Each travelling foot of a window-cleaning robot has its own control board, 30.4 x 46 x 1.6 mm, which needs a housing that keeps out rain and spray. The housing mounts on a flat vertical face of the foot's holder, 8 mm wide and 46 mm high. Measured from that face's lower inboard corner, two tapped M3 holes lie 4 mm outboard, 16 and 30 mm up; they are 6.5 mm deep. Five leads enter: two bus leads of 4 mm, one from above and one from the side away from the face, a 3 mm sensor lead from outboard, a 2.5 mm switch lead from below, and a 3 mm valve lead that leaves inboard within the lowest 10 mm. In 24 of a year's boxes, where the bus begins, its first lead comes from below instead of from above; in another 24, where it ends, the lead on the side away from the face is absent. The foot circulates and jolts all day, so leads must not work loose. 216 are needed a year, and money for tooling is short.

With 216 a year and lead holes in four directions, a mould would need slides and never earn its cost. I print the box in PA12 powder, which makes the slanted lead holes at no extra charge.

It measures 42 x 21 x 50 mm and is open only toward the glass. The board slides up two slots 1.9 mm wide and is potted together with its leads. The potting seals the open side and grips the leads, so no lid or glands are needed. Each lead hole is 0.5 mm larger than its lead. The resin is poured with the open side up, so all four lead holes lie below its surface and would let it run out. Before the pour, a bead of hot-melt glue closes the gap round each lead, and a glued-in stub of 4 mm plastic rod fills the bus hole that stays empty in 48 boxes a year.

The top and long side walls are 1.5 mm thick. Beside the cavity, a solid strip takes the two 3.4 mm screw holes. It is cut back to 15 mm deep, so M3 x 20 screws enter the holder by 5 mm. At its foot an 11 mm high notch gives the valve lead its way out.

The model, in build123d:

```python
"""Foot box. Open toward the glass; the board slides up two slots and is potted with its leads, which seals and grips them."""

from build123d import *

WEB_X = (25, 33)
FOOT_BOX = (42, 21, 50)
FOOT_VALVE = (44, 15, 42)
PCB_T = 1.6
X = Vector(1, 0, 0)
Y = Vector(0, 1, 0)
BOTH = (1, -1)
ON_BASE = (Align.CENTER, Align.CENTER, Align.MIN)
CLEAR = {3: 3.4, 4: 4.5, 5: 5.5, 6: 6.6, 8: 8.4}
WEB_MID = sum(WEB_X) / 2
SIDE_SCREWS = [(WEB_MID, s * 7) for s in BOTH]


def block(x, y, z, mode=Mode.ADD):
    """A box between two values on each axis."""
    with Locations((sum(x) / 2, sum(y) / 2, sum(z) / 2)):
        Box(abs(x[1] - x[0]), abs(y[1] - y[0]), abs(z[1] - z[0]), mode=mode)


def aim(angle, rise=0):
    """The direction at that angle from x in plan, and so far above level."""
    return X.rotate(Axis.Y, -rise).rotate(Axis.Z, angle)


def boss(d, at, way, length, mode=Mode.ADD):
    with Locations(Plane(at, z_dir=way)):
        Cylinder(d / 2, length, align=ON_BASE, mode=mode)


def outline(points, plane=Plane.XY):
    """A sketch through corners (u, v), or (u, v, radius) where they are rounded."""
    if sum(a[0] * b[1] - a[1] * b[0] for a, b in zip(points, [*points[1:], points[0]])) < 0:
        points = points[::-1]
    with BuildSketch(plane) as section:
        Polygon(*[p[:2] for p in points], align=None)
        for u, v, radius in (p for p in points if len(p) == 3):
            fillet(section.vertices().sort_by_distance((u, v, 0))[0], radius)
    return section.sketch


def window(u, v, radius, plane=Plane.XY):
    return outline([(u[0], v[0], radius), (u[1], v[0], radius), (u[1], v[1], radius), (u[0], v[1], radius)], plane)


BOARD_SLOT = (9, 40, 4)  # from, to, distance from the holder's side
FOOT_BOX_DROP = 23
BOX_NOTCH = (7.5, 11)
BOX_LEADS = {"bus in": ((23, -12, FOOT_BOX[2]), aim(90, 45), 4), "bus out": ((14, -FOOT_BOX[1], 39), aim(270, -45), 4),  # where each leaves the wall, its way and its diameter
             "vacuum": ((FOOT_BOX[0], -14, 39), X, 3), "valve": ((BOX_NOTCH[0], -10, 3.5), -X, 3)}

length, width, height = FOOT_BOX
with BuildPart() as part:
    extrude(window((0, length), (-width, 0), 2), height)
    fillet(part.edges().group_by(Axis.Z)[-1], 1)
    block((BOARD_SLOT[0] + 1, BOARD_SLOT[1] - 1), (1.5 - width, -1.5), (0, height - 1.5), Mode.SUBTRACT)
    block(BOARD_SLOT[:2], (-BOARD_SLOT[2] - PCB_T - 0.3, -BOARD_SLOT[2]), (0, height - 1.5), Mode.SUBTRACT)
    for x, z in SIDE_SCREWS:
        boss(CLEAR[3], (x - WEB_X[0], 0, FOOT_BOX_DROP + z), -Y, width, Mode.SUBTRACT)
    block((0, BOX_NOTCH[0]), (-width, -FOOT_VALVE[1]), (0, height - 12), Mode.SUBTRACT)
    block((0, BOX_NOTCH[0]), (-width, 0), (0, BOX_NOTCH[1]), Mode.SUBTRACT)
    for at, way, d in BOX_LEADS.values():
        boss(d + 0.5, Vector(at) + way * 3, -way, 8, Mode.SUBTRACT)

result = part.part
```
